Left chassis wall of a tracked slope mower. Positions are x/z in mm: x forward from midway between the end wheels, z up from the ground.

- Axles, 20 mm: ±127/83 fixed; ±431/96, sliding 50 inward, 12 outward.
- Gearbox: 62 mm nose at −262/316; M10 bolts ±47/−34 and ±77/18 from it; 185 N m.
- Lift: 18 mm bushes at 46/219 and 331/219; M10 bolt at 11/391, 3,000 N.
- Inside brackets, 16 × 4 tabs: −36/391 upright; −62/391 and 494/260 level.
- Hood: edge 163/517 to 532/416; M8 at 207/492, 325/459, 444/427, 519/358, 519/300.
- Rear lid: corners −415/480, −515/480, −567/402, −567/240; M8 at −505/467, −554/395, −554/323.
- Fan, 80 mm: −486/340; M4 holes 71.5 apart.
- Track beam: welded outside, top at z 135.

Wheel load 2,000 N. Mud and rain. 400 a year; no press tools.

Axles, gearbox, lift and covers must agree with one another, so I cut all their holes in one sheet. That is 4 mm S235, laser-cut and then folded along the top. At this volume it needs no tool.

Even if one wheel's 2,000 N came wholly on this plate, a 20 mm axle in 4 mm of steel gives 25 MPa. The gearbox's 185 N m spreads over four bolts.

A bare 4 mm top edge would be limp, so it turns in 30 mm and down again as a rail. The rail has two straight runs with a mitred lip where they meet, and round reliefs at its ends. The sliding axles get slots 20.4 mm wide. Tab slots have 0.2 mm of play and locate the inner brackets for welding.

The fan blows through two rings of arc slots, with solid webs between them. A large window and two teardrop openings pierce the upper half.

The part in CadQuery (millimetres):

```python
"""Side plate left."""

import math
import cadquery as cq

SIDES = (-1, 1)
PLATE = 4  # side plates, beams and brackets
REAR_X, FRONT_X = -567, 532
BOX_Z, SLANT_Z, LID_Z = 240, 402, 480
SLANT_X, LID_X = -515, -415
RAIL_Z, RAIL_KINK_X, RAIL_W, RAIL_H, RAIL_GAP, RELIEF = 520, -275, 30, 30, 1, 6
HOOD_X, HOOD_Z, HOOD_SLOPE, NOSE_R = 163, 517, 15.3, 50
NOSE_Z = HOOD_Z - (FRONT_X - HOOD_X) * math.tan(math.radians(HOOD_SLOPE))
CHIN = [(514, BOX_Z), (514, 214), (486, 197, 10), (395, 197, 8), (405, 165, 30)]
HAUNCH = [(-470, 200, 80), (-525, BOX_Z, 30)]
WINDOW = [(62, 426, 13), (105, 338, 8), (88, 303, 3), (500, 303, 40), (500, 394, 14), (327, 426)]
TEAR_Z, TEAR_H, TEAR_TIP_R = 457, 29, 4
TEARS = [(26, 92, 235), (-181, -196, -346)]  # x of the round end, the knee and the apex
FAN_AT, FAN_PITCH, GRILLE_RADII, GRILLE_SLOT, GRILLE_WEB, GRILLE_EYE = (-486, 340), 71.5, (18, 33), 5.5, 10, 13
TAB, TAB_PLAY = 16, 0.2  # tabs that locate the inner pieces in the side plate
TAB_MARKS = [(-114, 291), (308, 291)]  # outlines of two more tabs, engraved
TAB_MARK_L = 20
SCREW_EDGE = 13
HOOD_SCREWS_ALONG, HOOD_SCREWS_Z = (49, 172, 295), (358, 300)
LID_SIDE_SCREWS = [(-505, LID_Z - SCREW_EDGE), (REAR_X + SCREW_EDGE, 395), (REAR_X + SCREW_EDGE, 323)]
CLEAR = {3: 3.4, 4: 4.5, 5: 5.5, 6: 6.6, 8: 9, 10: 11, 12: 13.5}
BEAM_Z = 135
BEAM_END_X = 445
BEAM_END_R = 31
AXLE_HOLE, SLIDE_IN, SLIDE_OUT = 20.4, 50, 12
RIB_T = 5
MEMBER_Z = 262
MEMBER_TAB_X = 494
BAND = 10
TREAD = 11
IDLER_X, IDLER_R, ROAD_X, ROAD_R = 431, 75, 127, 62
IDLER_Z, ROAD_Z = TREAD + BAND + IDLER_R, TREAD + BAND + ROAD_R
SPROCKET_X = -262
SPROCKET_Z = 316
GEARBOX_BOLTS = [(-47, -34), (47, -34), (77, 18), (-77, 18)]  # three in tapped holes, the last with a nut
GEARBOX_NOSE_D = 62
PIVOT_X, PIVOT_Z, CRANK_PITCH = 46, 219, 285
PIVOT_BUSH_D = 18
ON_M10 = 10.5
ACTUATOR_AT = (11, 391)
ANCHOR_X = -38
GUSSET_X = -62


def polar(r, angle, about=(0, 0)):
    return about[0] + r * math.cos(math.radians(angle)), about[1] + r * math.sin(math.radians(angle))


def outline(corners):
    """A sketch through corners (x, y) or (x, y, radius)."""
    points = [c[:2] for c in corners]
    sketch = cq.Sketch().polygon(points + points[:1])
    for x, y, r in (c for c in corners if len(c) == 3):
        sketch = sketch.reset().vertices(cq.selectors.NearestToPointSelector((x, y, 0))).fillet(r)
    return sketch.reset()


def on_hood(along, below=0):
    """x and z of a place on the hood's slope."""
    return polar(below, -90 - HOOD_SLOPE, polar(along, -HOOD_SLOPE, (HOOD_X, HOOD_Z)))


HOOD_SCREWS = [on_hood(s, SCREW_EDGE) for s in HOOD_SCREWS_ALONG] + [(FRONT_X - SCREW_EDGE, z) for z in HOOD_SCREWS_Z]
FAN_SCREWS = [(FAN_AT[0] + i * FAN_PITCH / 2, FAN_AT[1] + j * FAN_PITCH / 2) for i in SIDES for j in SIDES]
PIVOTS = [(PIVOT_X, PIVOT_Z), (PIVOT_X + CRANK_PITCH, PIVOT_Z)]


def axle_holes():
    """Round holes for the road wheels' axles, and slots for the idlers'."""
    return (
        cq.Workplane("XZ")
        .pushPoints([(i * ROAD_X, ROAD_Z) for i in SIDES])
        .circle(AXLE_HOLE / 2)
        .pushPoints([(i * (IDLER_X + (SLIDE_OUT - SLIDE_IN) / 2), IDLER_Z) for i in SIDES])
        .slot2D(SLIDE_IN + SLIDE_OUT + AXLE_HOLE, AXLE_HOLE)
        .extrude(PLATE)
    )


def make_side_plate_left():
    """Outer face on y = 0. The top edge is folded in and down to form the rail."""
    bend = 2 * PLATE
    climb = math.degrees(math.atan2(RAIL_Z - LID_Z, RAIL_KINK_X - LID_X))
    foot = polar(bend, climb - 90, (LID_X, LID_Z))
    kink = (RAIL_KINK_X + bend * math.tan(math.radians(climb / 2)), RAIL_Z - bend)

    profile = outline([
        (REAR_X, BOX_Z, 3), *HAUNCH[::-1], (-BEAM_END_X, BEAM_Z), (-BEAM_END_X, IDLER_Z),
        (BEAM_END_X, IDLER_Z), (BEAM_END_X, BEAM_Z + RIB_T), *CHIN[::-1],
        (FRONT_X, BOX_Z, 6), (FRONT_X, NOSE_Z, NOSE_R), (HOOD_X, HOOD_Z), (HOOD_X, RAIL_Z - bend),
        kink, foot, (LID_X, LID_Z), (SLANT_X, LID_Z, 4), (REAR_X, SLANT_Z, 4),
    ])
    plate = (
        cq.Workplane("XZ")
        .placeSketch(profile)
        .extrude(PLATE)
        .pushPoints([(0, IDLER_Z)])
        .slot2D(2 * (BEAM_END_X + BEAM_END_R), 2 * BEAM_END_R)
        .extrude(PLATE)
    )

    # bend reliefs
    for angle, start in ((climb, foot), (0, (HOOD_X - RELIEF, RAIL_Z - bend))):
        bottom = polar(RELIEF / 2, angle - 90, polar(RELIEF / 2, angle, start))
        plate = (
            plate.moveTo(*start)
            .threePointArc(bottom, polar(RELIEF, angle, start))
            .close()
            .cutBlind(PLATE)
        )

    plate = plate.cut(cq.Workplane("XZ").placeSketch(outline(WINDOW)).extrude(PLATE))

    for end, knee, apex in TEARS:
        tear = outline([(end, TEAR_Z), (apex, TEAR_Z, TEAR_TIP_R), (knee, TEAR_Z + TEAR_H), (end, TEAR_Z + TEAR_H)])
        plate = (
            plate.cut(cq.Workplane("XZ").placeSketch(tear).extrude(PLATE))
            .moveTo(end, TEAR_Z)
            .threePointArc(
                (end - math.copysign(TEAR_H / 2, apex - end), TEAR_Z + TEAR_H / 2),
                (end, TEAR_Z + TEAR_H),
            )
            .close()
            .cutBlind(PLATE)
        )

    for r in GRILLE_RADII:
        web = math.degrees(math.asin((GRILLE_WEB + GRILLE_SLOT) / 2 / r))
        inner, outer = r - GRILLE_SLOT / 2, r + GRILLE_SLOT / 2
        for quarter in range(4):
            a, middle, b = (90 * quarter + angle for angle in (web, 45, 90 - web))
            plate = (
                plate.moveTo(*polar(outer, a, FAN_AT))
                .threePointArc(polar(outer, middle, FAN_AT), polar(outer, b, FAN_AT))
                .threePointArc(polar(GRILLE_SLOT / 2, b + 90, polar(r, b, FAN_AT)), polar(inner, b, FAN_AT))
                .threePointArc(polar(inner, middle, FAN_AT), polar(inner, a, FAN_AT))
                .threePointArc(polar(GRILLE_SLOT / 2, a - 90, polar(r, a, FAN_AT)), polar(outer, a, FAN_AT))
                .close()
                .cutBlind(PLATE)
            )

    plate = plate.cut(axle_holes())

    for places, d in (
        ([FAN_AT], GRILLE_EYE),
        (FAN_SCREWS, CLEAR[4]),
        (HOOD_SCREWS + LID_SIDE_SCREWS, CLEAR[8]),
        (PIVOTS, PIVOT_BUSH_D),
        ([ACTUATOR_AT], ON_M10),
        ([(SPROCKET_X, SPROCKET_Z)], GEARBOX_NOSE_D + 0.4),
        ([(SPROCKET_X + x, SPROCKET_Z + z) for x, z in GEARBOX_BOLTS], CLEAR[10]),
    ):
        plate = plate.pushPoints(places).circle(d / 2).cutBlind(PLATE)

    plate = (
        plate.pushPoints([(GUSSET_X, ACTUATOR_AT[1]), (MEMBER_TAB_X, MEMBER_Z - PLATE / 2)])
        .rect(TAB + TAB_PLAY, PLATE + TAB_PLAY)
        .cutBlind(PLATE)
        .pushPoints([(ANCHOR_X + PLATE / 2, ACTUATOR_AT[1])])
        .rect(PLATE + TAB_PLAY, TAB + TAB_PLAY)
        .cutBlind(PLATE)
    )

    for angle, start, end in (
        (climb, RELIEF - math.dist(foot, kink), -RAIL_GAP / 2),
        (0, RAIL_GAP / 2, HOOD_X - RELIEF - kink[0]),
    ):
        way = cq.Vector(math.cos(math.radians(angle)), 0, math.sin(math.radians(angle)))
        origin = cq.Vector(kink[0], 0, kink[1]) + way * end
        rail = (
            cq.Workplane(cq.Plane(origin, cq.Vector(0, -1, 0), way * -1))
            .moveTo(RAIL_W, bend - RAIL_H)
            .lineTo(RAIL_W, 0)
            .radiusArc((RAIL_W - bend, bend), -bend)
            .lineTo(bend, bend)
            .radiusArc((0, 0), -bend)
            .lineTo(PLATE, 0)
            .radiusArc((bend, PLATE), bend - PLATE)
            .lineTo(RAIL_W - bend, PLATE)
            .radiusArc((RAIL_W - PLATE, 0), bend - PLATE)
            .lineTo(RAIL_W - PLATE, bend - RAIL_H)
            .close()
            .extrude(end - start)
        )
        plate = plate.union(rail)

    # mitre of the two lips
    mitre = (
        cq.Workplane("XZ")
        .transformed(rotate=(0, 0, climb / 2), offset=(kink[0], kink[1], RAIL_W - PLATE))
        .center(0, -RAIL_H / 2)
        .rect(RAIL_GAP * math.cos(math.radians(climb / 2)), RAIL_H)
        .extrude(PLATE)
    )

    return (
        plate.cut(mitre)
        .pushPoints(TAB_MARKS)
        .rect(TAB_MARK_L + 0.4, PLATE + 0.4)
        .pushPoints(TAB_MARKS)
        .rect(TAB_MARK_L - 0.4, PLATE - 0.4)
        .cutBlind(0.25)
    )


result = make_side_plate_left()
```
